We need 50,000 a year of a jaw lever for a burette clamp. With the pivot as origin, x toward the stand rod, y up and z toward the user, it turns 39° on a 10.2 mm stud that tapers 0.5° a side to the rear, ahead of a washer at z = -15.7. A rubber sleeve, bore 7 mm and 16 mm deep, seats at (-26.5, -45.9, 11) and takes 17 N from the glass. A finger pushes up at (-46.5, -44.6), at worst with 40 N.

A second lever's 27 mm hub turns the other way at z = 4 to 7, with a 15 mm boss back to z = -2. Behind it this lever must house their shared spring: 20.5 mm outside, 16.4 mm long, bore narrowing from 16.5 to 15.9 mm, with a 2 mm wire leg pointing down at x = 8.5. At rest the lever lies on a wall through (0.4, -30) and (-2.1, -35). Fully open, it must stop on a front wall that starts at z = 7.5, is 2.5 mm thick and has its inside through (-12.1, -10) and (-13.3, -20). It is wiped with ethanol and bleach.

The hub has to hold a spring and turn freely, so I mould it in PP as a drum, in one piece with the arm and without a side slide. The drum is 27 mm across with a 22.6 mm bore and a 2.5 mm floor. A 15 mm arbor inside it supports the coil and still leaves it loose at 15.9 mm. A 3 mm slot takes the leg, and a recess in front takes the other lever's hub with 0.25 mm of play, so the two hubs prop each other under a hard push.

The arm is 7 mm thick and cored 4 mm deep from behind, in pockets whose ribs resist twist. Its edge toward the rod is straight, so that it lies flat on the rest wall. A lug 2.8 mm high on the front face catches the front wall at full swing, in front of the opening that the arm passes through. The finger hook is hollowed on its outer side, where the finger lies. The sleeve's post is 7.6 mm across and cored.

CAD program (build123d, mm):

```python
"""Lower lever. It is drawn with its arm up, and the last line mirrors it to point down; z = 0 is the arm's back."""

from math import asin, cos, degrees, hypot, radians, sin, tan
from build123d import *

WALL, DRAFT, BORE_DRAFT = 2.5, 1, 0.5
ROOT_R, LEAD_IN = 0.6, 0.6  # in inside corners, and where pieces go together
PLAY, END_PLAY, GAP = 0.25, 0.2, 0.5  # round the stud, between the faces along it, and where pieces pass
POST_X, POST_Y, TIP_R = -13.5, 50, 6
EDGE_R = 1.5
FORK_ANGLE = 26.5
FRONT_ANGLE = degrees(asin(TIP_R / POST_Y))
SEAT_Z = 9
POST_D, POST_H, POST_BORE = 7.6, 15, 3.2
STUD_D = 10.2
LEVER_T, LEVER_EDGE_R = 7, 0.6
POCKET_H, POCKET_R = 4, 1.2
LEVER_Z = -2  # the arm's back, from the rim of the walls round it; SEAT_Z counts from that rim too
ARM_R, ARM_ANGLE, ARM_SEAT_D = 53, 120, 11.8
ARM_SEAT_H = SEAT_Z - LEVER_Z  # the sleeve's seat, from the arm's back
SHOULDER_R, SHOULDER_ANGLE = 35.5, 141
SWING = 180 - SHOULDER_ANGLE  # until the two shoulders meet
SLIT, SLIT_Y = 0.8, 23
NECK = [(-31, 47.5, 1), (-33, 42.8, 1.2), (-38, 42.8, 1), (-38, 37.8, 1), (-27.2, 34.8, 1.2)]
FINGER = [(-33.2, 36.2, 3), (-33.2, 43.4, 3), (-47.3, 43.6, 11), (-53, 52.2, 1.7), (-56.3, 50.5, 1.7), (-51, 40.6, 17)]
FINGER_H = 12.5
FINGER_EDGE_R = 1.3
FINGER_SLOT, FINGER_SLOT_W = [(-36.5, 40.2), (-42, 41), (-47, 42.8)], 1.6
MARK_AT, MARK_D = (-47, 42.7), 2.2
WING_ROOT_Y, WING_TIP_Y = 12, 35  # the wing lies on the rest wall
POCKETS = [[(-26, 24), (-18, 17.5), (-19.5, 26)], [(-14.5, 15), (-11, 12.5), (-6, 16), (-16.5, 23.5)],
           [(-2.5, 16.5), (5, 15.5), (-3, 32), (-13, 24)]]
NECK_HOLES, NECK_HOLE_D = [(-23.5, 29), (-23.5, 33.5), (-23.5, 38), (-29.5, 39)], 2.6
HUB_D, HUB_T, COLLAR_D, COLLAR_H = 27, 3, 15, 10.5
DRUM_H, DRUM_BORE, ARBOR_Z = 15.5, 22.6, -2  # the lower lever's hub houses the spring
LEG_SLOT_W, LEG_SEAT_Y, RELIEF_ANGLE, RELIEF_R = 3, 9, 61, 3  # room for the spring's legs
SPOUT_W = LEG_SLOT_W + 2 * WALL
LUG_Y, LUG_L, LUG_W, LUG_H = 16, 6.5, 4, 2.8  # meets the inside of the front wall at full swing
LUG_X = POST_X * cos(radians(FRONT_ANGLE)) + WALL + LUG_W / 2 + (LEVER_Z + LEVER_T) * tan(radians(DRAFT))
WIRE_D = 2
COIL_D = 18.5
LEG_L = 14
COIL_X = (COLLAR_D + WIRE_D - COIL_D) / 2  # its legs press the coil onto the arbor
LEG_X = COIL_X + COIL_D / 2
FRONT_LEG_Z = LEVER_T - HUB_T - END_PLAY - WIRE_D / 2  # from the levers' backs
UP = (Align.CENTER, Align.CENTER, Align.MIN)


def polar(r, angle, x=0, y=0):
    return x + r * cos(radians(angle)), y + r * sin(radians(angle))


def rise(run, angle):
    return run * tan(radians(angle))


def front(y, gap=0):
    """A point on the outside of the front wall, or gap ahead of it."""
    return POST_X - rise(y, FRONT_ANGLE) - gap, y


def rear(y):
    """A point on the line of the rest wall."""
    tip_x, tip_y = polar(TIP_R - WALL, FORK_ANGLE, POST_X, POST_Y)
    return tip_x + rise(tip_y - y, FORK_ANGLE), y


def rounded(*corners):
    """A face from corners (x, y, radius)."""
    with BuildSketch() as sketch:
        Polygon(*[corner[:2] for corner in corners], align=None)
        for x, y, r in corners:
            if r:
                fillet(sketch.vertices().sort_by_distance((x, y, 0))[0], r)
    return sketch.sketch


def drafted(outline, height, angle=DRAFT):
    """An outline drawn up or down from z = 0 with draft."""
    with BuildPart() as prism:
        extrude(outline, height, dir=(0, 0, 1))
        draft(prism.faces().filter_by(lambda face: abs(face.normal_at().Z) < 0.1), Plane.XY, angle if height > 0 else -angle)
    return prism.part


def pin(d, height, angle=BORE_DRAFT, tip=0):
    """A round with draft, up or down from z = 0; tip: a chamfer at its free end."""
    with BuildPart() as part:
        Cone(d / 2, d / 2 - rise(abs(height), angle), abs(height), rotation=(180 * (height < 0), 0, 0), align=UP)
        if tip:
            chamfer(part.edges().filter_by(GeomType.CIRCLE).sort_by(SortBy.RADIUS)[0], tip)
    return part.part


def post(seat_d, seat_h):
    """A sleeve's post on its round seat."""
    with BuildPart() as part:
        add(pin(seat_d, seat_h, DRAFT))
        with Locations((0, 0, seat_h)):
            add(pin(POST_D, POST_H))
        fillet(part.edges().filter_by(GeomType.CIRCLE).sort_by(SortBy.RADIUS)[:2], ROOT_R)
    return part.part


def arm_outline():
    """Wing, the edge along the slit, neck and shoulder."""
    x, y = polar(ARM_R, ARM_ANGLE)
    return rounded((0, 0, 1), (*rear(WING_ROOT_Y), 1), (*rear(WING_TIP_Y), 1.5), (*front(SLIT_Y, SLIT), 4),
                   (x + ARM_SEAT_D / 2 - 0.4, y, 1), *NECK, (*polar(SHOULDER_R, SHOULDER_ANGLE), 1.5))


def snail(d, spout_w):
    """A round about the spring's coil, with a spout about one leg."""
    with BuildSketch() as outline:
        Circle(d / 2)
        with Locations((LEG_X + (WIRE_D - LEG_SLOT_W) / 2, LEG_L / 2)):
            SlotCenterToCenter(LEG_L, spout_w, rotation=90)
        fillet(outline.vertices().filter_by(lambda corner: corner.Y > 1 and abs(hypot(corner.X, corner.Y) - d / 2) < 0.01), ROOT_R)
    return outline.sketch


def hub_room():
    """Room for the other lever's hub, so close that the hubs prop each other under a hard push."""
    with BuildSketch() as room:
        add(snail(HUB_D + 2 * PLAY, LEG_SLOT_W))
        Rectangle(HUB_D, LEG_SEAT_Y, align=(Align.MIN, Align.MIN))
    return room.sketch


def drum():
    """The spring's housing behind the lower lever, as a solid."""
    with BuildPart() as part:
        add(drafted(snail(HUB_D, SPOUT_W), -DRUM_H, BORE_DRAFT))
        fillet(part.edges().group_by(Axis.Z)[0], EDGE_R)
    return part.part


def pivot_bore():
    """It follows the stud's draft."""
    return Pos(0, 0, COLLAR_H) * pin(STUD_D + PLAY + 2 * rise(COLLAR_H, BORE_DRAFT), -COLLAR_H - DRUM_H)


def lever_front(upper):
    """A lever's outer form, before it is cored from behind. The upper one's hub is the lid of the lower one's drum."""
    with BuildPart() as finger:
        add(drafted(rounded(*FINGER), FINGER_H))
        fillet(finger.edges().group_by(Axis.Z)[-1], FINGER_EDGE_R)
    with BuildSketch() as lug, Locations((LUG_X, LUG_Y)):
        RectangleRounded(LUG_W, LUG_L, ROOT_R)
    with BuildPart() as lever:
        add(drafted(arm_outline(), LEVER_T))
        fillet(lever.edges().group_by(Axis.Z)[-1], LEVER_EDGE_R)
        add(finger.part)
        with Locations(polar(ARM_R, ARM_ANGLE)):
            add(post(ARM_SEAT_D, ARM_SEAT_H))
        with Locations(Location((0, 0, LEVER_T), FRONT_ANGLE - SWING)):
            add(drafted(lug.sketch, LUG_H))
        add(drafted(snail(HUB_D, SPOUT_W), LEVER_T))
        if upper:
            add(pin(COLLAR_D, COLLAR_H))
            with Locations((*MARK_AT, FINGER_H)):  # tool mark
                Hole(MARK_D / 2, 0.2)
        else:  # the drum, with room for its lid and for the sweep of the spring's front leg
            add(drum())
            with Locations((0, 0, LEVER_T - HUB_T - END_PLAY)):
                add(drafted(hub_room(), LEVER_T, -DRAFT), mode=Mode.SUBTRACT)
            with Locations(Location((0, 0, FRONT_LEG_Z - WIRE_D / 2 - GAP), -RELIEF_ANGLE)), Locations((RELIEF_R, 0)):
                Box(HUB_D, 2 * HUB_D, LEVER_T, align=(Align.MIN, Align.CENTER, Align.MIN), mode=Mode.SUBTRACT)
            with Locations((0, 0, WALL - DRUM_H)):
                add(drafted(snail(DRUM_BORE, LEG_SLOT_W), DRUM_H + LEVER_T, -BORE_DRAFT), mode=Mode.SUBTRACT)
                add(pin(COLLAR_D, DRUM_H - WALL + ARBOR_Z - GAP, tip=LEAD_IN))
        add(pivot_bore(), mode=Mode.SUBTRACT)
        with Locations((0, 0, COLLAR_H if upper else ARBOR_Z - GAP)):
            add(pin(STUD_D + PLAY + 2 * LEAD_IN, -2 * LEAD_IN, 45), mode=Mode.SUBTRACT)
    return lever.part


def lever(upper):
    """Cored from behind, between ribs that keep the arm from twisting."""
    with BuildSketch() as slot:
        SlotArc(Edge.make_three_point_arc(*FINGER_SLOT), FINGER_SLOT_W)
    with BuildPart() as pockets:
        for corners in POCKETS:
            add(drafted(rounded(*[(*corner, POCKET_R) for corner in corners]), POCKET_H))
        fillet(pockets.edges().group_by(Axis.Z)[-1], ROOT_R)
    with BuildPart() as part:
        add(lever_front(upper))
        add(pockets.part, mode=Mode.SUBTRACT)
        with Locations(*NECK_HOLES):
            add(pin(NECK_HOLE_D, POCKET_H, DRAFT), mode=Mode.SUBTRACT)
        add(drafted(slot.sketch, FINGER_H - WALL), mode=Mode.SUBTRACT)
        with Locations(polar(ARM_R, ARM_ANGLE)):
            add(pin(POST_D, ARM_SEAT_H - WALL, DRAFT), mode=Mode.SUBTRACT)
            add(pin(POST_BORE, ARM_SEAT_H + POST_H), mode=Mode.SUBTRACT)
        if upper:  # room for the drum and the spring's front leg, and the front of its arbor
            add(drafted(hub_room(), LEVER_T - HUB_T, BORE_DRAFT), mode=Mode.SUBTRACT)
            with Locations((0, 0, LEVER_T - HUB_T)):
                add(pin(COLLAR_D, ARBOR_Z - LEVER_T + HUB_T, tip=LEAD_IN))
            add(pivot_bore(), mode=Mode.SUBTRACT)
    return part.part


result = mirror(lever(upper=False), Plane.XZ)
```
